A robot's platform has a steel deck on four posts. Rails tie the posts together and stiffen the deck from below; two of them pass under the robot's pedestal.

- Each rail fits between two flat steel faces, 960 mm apart, and closes against both.
- The deck lies on its upper side. The posts are 70 mm square, with edges rounded to 8 mm, and the rail should line up with their sides.
- Worst load: 12 kN, up or down, spread over the middle 550 mm, when the robot runs into an end stop.
- It is joined to its neighbours by welding, and then painted.
- Paint and water may run over the deck.
- 1,200 a year, all alike.

With 12 kN over the middle 550 mm of a 960 mm span, the bending moment is 6 kN × (480 − 137.5) mm = 2.06 kN·m. A square tube of 70 × 4 mm in S235 takes this at about 110 MPa, counted at the vent hole and without any help from the deck. Its width also matches the posts, so the faces line up for welding. The rail's side walls meet the posts' rounded edges there, across a groove 1 mm wide at the inside of the wall and 8 mm at the outside, which the weld must fill.

The piece is sawn from stock tube to 960 mm, with square ends. One length serves every place, so the saw keeps one stop setting.

Both ends are closed by the welds. Hot air trapped inside would blow through the last bead, so I drill one 8 mm hole through one wall at mid-length. It faces down in the platform, where spilled paint and water don't run in.

The model, in CadQuery:

```python
"""Rail. Here it stands on one end, along z; in the platform it lies with -y down."""

import cadquery as cq

PLATFORM = 1100
RAIL, RAIL_WALL = 70, 4
VENT = 8  # in each closed tube, for welding
RAIL_LENGTH = PLATFORM - 2 * RAIL


def rounded_bar(size, radius):
    return cq.Workplane("XY").rect(size, size).extrude(RAIL_LENGTH).edges("|Z").fillet(radius)


tube = rounded_bar(RAIL, 2 * RAIL_WALL).cut(rounded_bar(RAIL - 2 * RAIL_WALL, RAIL_WALL))

# vent, not shown
vent = (
    cq.Workplane("XZ", origin=(0, -RAIL / 2, RAIL_LENGTH / 2))
    .circle(VENT / 2)
    .extrude(-(RAIL_WALL + 1))
)

result = tube.cut(vent)
```
